Twenty-five of these a year, five to a robot. They are the front ribs of a sprung fabric shell, and the robot lands on their feet when it falls forward.

Datum: centre of the shell's top ring, r outward, z up. The fabric's seam, just outside the rib, runs through r/z 93/−6, 135/−28, 169/−63, 186/−108, 177/−157 and 156/−203. Twelve hoops hold out the fabric's eight gores, which are 0.5 mm thick. Between hoops the cloth sags about 1.5 mm inward, and the rib's back must run in one smooth curve along the bottoms of the sags. The lower end tucks through a cloth pocket 16 mm high, 9 wide and 4 deep, which is open at both ends and stops at the fabric's lower edge.

The upper end fits a socket 9.4 mm wide, from r 65.8 to 89.2, open below, with its roof at z −2. M3 screws come down at r 72 and 81. The ring, a 4 mm rod at r 88, z 0, lies in a groove above and must be shut in by this end.

The robot weighs about 28 N, and one foot may carry all of it. Impacts come on top, so the rib should spring, not crack.

One foot carrying 28 N square to the ring's plane, about 65 mm out from the socket, bends the root with 1.8 N m. A root 9 mm wide and 8 deep has a modulus of 96 mm³, so the stress is 19 MPa. PETG yields near 50 and bends before it breaks, which leaves room for impact; that part has to be tested.

Past the root it is an I-section with 2 mm flanges and a 2 mm web, since the middle adds little stiffness. Toward the foot it tapers to 4 mm deep, with a narrowed, rounded tip that slides through the pocket and stands 5 mm out below it.

The upper end is a tenon 14 mm deep. Its top closes the groove under the ring. Two M3 inserts go in from below, so the screws pull them tighter.

It is printed flat and solid, with walls all through instead of crossed infill, so the beads follow the curve and bending does not pull layers apart. Only the web's first layer crosses the curve, where it bridges the 4 mm between the flanges.

CAD program (build123d, mm):

```python
"""Rib. A curved I-section with a tapered foot, which springs to take up a fall. Its deep tenon is screwed into the socket, and shuts the ring in from below."""

import math
from functools import cache
from build123d import *

M3_HOLE = 3.3
INSERT_D = 4
LONG_INSERT_L = 5.7
LEAD_IN = 0.3
GORES = 8
RING_D = 4
SEAM = [(93, -6), (135, -28), (169, -63), (186, -108), (177, -157), (156, -203)]
CLOTH_T = 0.5
HOOPS = 12
CHANNEL_W, CHANNEL_R, SAG, SAG_R, TOP_HEM, FOOT_HEM = 8, 2, 3, 8, 14, 32
RIB_W, RIB_D, RIB_FLANGE, RIB_WEB, RIB_TOP, RIB_FOOT_D, RIB_TIP, RIB_TIP_W = 9, 8, 2, 2, -8, 4, 5, 5
TENON_R, TENON_TOP, TENON_LOW, RIB_SCREWS = (66, 89), -RING_D / 2, RIB_TOP - RIB_D, (72, 81)
REAR_RIB_TAPER = 0.5
TENON_STEP = sum(RIB_SCREWS) / 2
POCKET_L = 16
SOCKET_R = (TENON_R[0], 84.5)
CUT = Mode.SUBTRACT
HALF_GORE = math.radians(180 / GORES)


def block(x, y, z, mode=Mode.ADD):
    """A box between the given pairs of limits."""
    with Locations((min(x), min(y), min(z))):
        Box(abs(x[1] - x[0]), abs(y[1] - y[0]), abs(z[1] - z[0]), align=Align.MIN, mode=mode)


def rod(at, along, d, length, mode=Mode.ADD):
    with Locations(Plane(at, z_dir=along)):
        Cylinder(d / 2, length, align=(Align.CENTER, Align.CENTER, Align.MIN), mode=mode)


def bore(at, along, d, depth):
    rod(at, along, d, depth, CUT)


def outline(plane, points, radius=0):
    with BuildSketch(plane) as s:
        Polygon(*points, align=None)
        if radius:
            fillet(s.vertices(), radius)
    return s.sketch


def led_bore(at, along, d, depth):
    """A bore with a lead-in chamfer at its mouth."""
    bore(at, along, d, depth)
    with Locations(Plane(at, z_dir=along)):
        Cone(d / 2 + LEAD_IN, d / 2 - LEAD_IN, 2 * LEAD_IN, align=(Align.CENTER, Align.CENTER, Align.MIN), mode=CUT)


def point(frame, *p):
    return (frame * Pos(*p)).position


def way(frame, *p):
    return (point(frame, *p) - frame.position).normalized()


def facing(at, normal, x=None):
    return Location(Plane(at, x_dir=x, z_dir=normal))


def tenon_seats(root):
    """Where the two screws leave the underside of a rib's tenon: r and z."""
    return list(zip(RIB_SCREWS, (TENON_LOW, RIB_TOP - root)))


@cache
def gore_line():
    """The outer line of a gore along its middle, from the ring to the rim."""
    return Edge.make_spline([Vector(r * math.cos(HALF_GORE), z) for r, z in SEAM])


def on_gore(s, depth=0.0):
    """The point s along that line and depth inside it, with the way onward and the way out."""
    line = gore_line()
    along = line.tangent_at(s / line.length)
    out = Vector(-along.Y, along.X)
    return line.position_at(s / line.length) - out * depth, along, out


def hoop_stations():
    pitch = (gore_line().length - TOP_HEM - FOOT_HEM) / (HOOPS - 1)
    return [TOP_HEM + k * pitch for k in range(HOOPS)], pitch


@cache
def gore_corners():
    """The cloth's middle line as corners with their radii: a flat channel on each hoop, a sag between two, a flat hem."""
    stations, pitch = hoop_stations()
    corners = [(on_gore(0, SAG - 0.5)[0], 0)]
    for s in stations:
        middle, along, _ = on_gore(s, CLOTH_T / 2)
        corners += [(middle - along * CHANNEL_W / 2, CHANNEL_R), (middle + along * CHANNEL_W / 2, CHANNEL_R), (on_gore(s + pitch / 2, SAG)[0], SAG_R)]
    return corners + [(on_gore(gore_line().length, SAG)[0], 0)]


def cloth_bends(corners):
    """Each bend of such a line: where it starts, its centre, where it ends, its radius and its angle (inward is positive)."""
    bends = []
    for (a, _), (b, radius), (c, _) in zip(corners, corners[1:], corners[2:]):
        u, v = (b - a).normalized(), (c - b).normalized()
        angle = -math.atan2(u.cross(v).Z, u.dot(v))
        start = b - u * radius * math.tan(abs(angle) / 2)
        bends.append((start, start + Vector(u.Y, -u.X) * math.copysign(radius, angle), b + v * (b - start).length, radius, angle))
    return bends


def sags(depth):
    """The bottom of each sag, that far inside the cloth's middle line, and the way onward there."""
    return [(centre + ((start + end) / 2 - centre).normalized() * (radius + depth), (end - start).normalized()) for start, centre, end, radius, _ in cloth_bends(gore_corners())[2::3]]


def at_rib(p, half=RIB_W / 2):
    """A point of the gore's middle section, carried round to the rib's plane so that the rib's edges touch the cloth."""
    return Vector((p.X - half * math.sin(HALF_GORE)) / math.cos(HALF_GORE), p.Y)


def hem_frame():
    """Where the rib passes the foot hem: on its outer face, x outward, z up the rib; and the cloth's slope away from it."""
    (a, _), (b, _) = gore_corners()[-2:]
    out = Vector(a.Y - b.Y, b.X - a.X).normalized()
    top, end = (at_rib(q - out * CLOTH_T / 2) for q in (a, b))
    up = (top - end).normalized()
    return facing((end.X, 0, end.Y), (up.X, 0, up.Y), (up.Y, 0, -up.X)), math.asin(out.X * math.sin(HALF_GORE))


@cache
def rib_line():
    """The rib's back: out of its tenon, then along the bottom of every sag."""
    back = [at_rib(sag) for sag, _ in sags(CLOTH_T / 2)[:-1]]
    hem, _ = hem_frame()
    knee = Vector(tuple(point(hem, 0, 0, POCKET_L + 1))[::2])
    return Edge.make_spline([Vector(SOCKET_R[1], RIB_TOP), *back, knee], [Vector(1, 0), Vector(tuple(way(hem, 0, 0, -1))[::2])])


def rib_strip(near, far, foot, root):
    """The rib's side between two depths under its back. It tapers toward its foot; a root deeper than RIB_D would taper as well."""
    line, (hem, _) = rib_line(), hem_frame()
    steps = [k / 24 for k in range(25)]
    taper = lambda u: 1 + (root / RIB_D - 1) * max(1 - u / REAR_RIB_TAPER, 0) - (1 - RIB_FOOT_D / RIB_D) * min(max((u - 0.7) / 0.3, 0), 1)**2
    edge = lambda depth: [line.position_at(u) + Vector(line.tangent_at(u).Y, -line.tangent_at(u).X) * depth * taper(u) for u in steps]
    with BuildSketch(Plane.XZ) as s:
        with BuildLine():
            if foot:
                a, b = edge(near), edge(far)
                tip = [tuple(point(hem, -k * RIB_FOOT_D / 2, 0, abs(k - 1) * RIB_FOOT_D / 2 - RIB_TIP))[::2] for k in range(3)]
                add(line)
                Line(a[-1], tip[0])
                ThreePointArc(*tip)
                Line(tip[2], b[-1])
                Polyline(a[0], (TENON_R[0], RIB_TOP), (TENON_R[0], RIB_TOP - root), b[0])
            else:
                a, b = edge(near)[2:-4], edge(far)[2:-4]
                Spline(*a)
                Line(a[0], b[0])
                Line(a[-1], b[-1])
            Spline(*b)
        make_face()
    return s.sketch


root = RIB_D

hem, _ = hem_frame()
with BuildPart() as p:
    extrude(rib_strip(0, RIB_D, True, root), RIB_W / 2, both=True)
    block(TENON_R, (-RIB_W / 2, RIB_W / 2), (TENON_TOP, RIB_TOP - RIB_D / 2))
    if root > RIB_D:
        block((TENON_R[0], TENON_STEP), (-RIB_W, RIB_W), (TENON_LOW, RIB_TOP - root), CUT)
    for side in (-1, 1):
        extrude(Pos(0, side * RIB_WEB / 2, 0) * rib_strip(RIB_FLANGE, RIB_D - RIB_FLANGE, False, root), RIB_W, dir=(0, side, 0), mode=CUT)
        corner = [(side * RIB_W / 2, 0), (side * RIB_TIP_W / 2, -RIB_TIP), (side * RIB_TIP_W / 2, -2 * RIB_TIP), (side * RIB_W, -RIB_TIP)]
        extrude(outline(Plane(hem * Location(Plane.YZ)), corner), RIB_D, both=True, mode=CUT)
    for r, low in tenon_seats(root):
        bore((r, 0, TENON_TOP), (0, 0, -1), M3_HOLE, TENON_TOP - low)
        led_bore((r, 0, low), (0, 0, 1), INSERT_D, LONG_INSERT_L + 1)

result = p.part
```
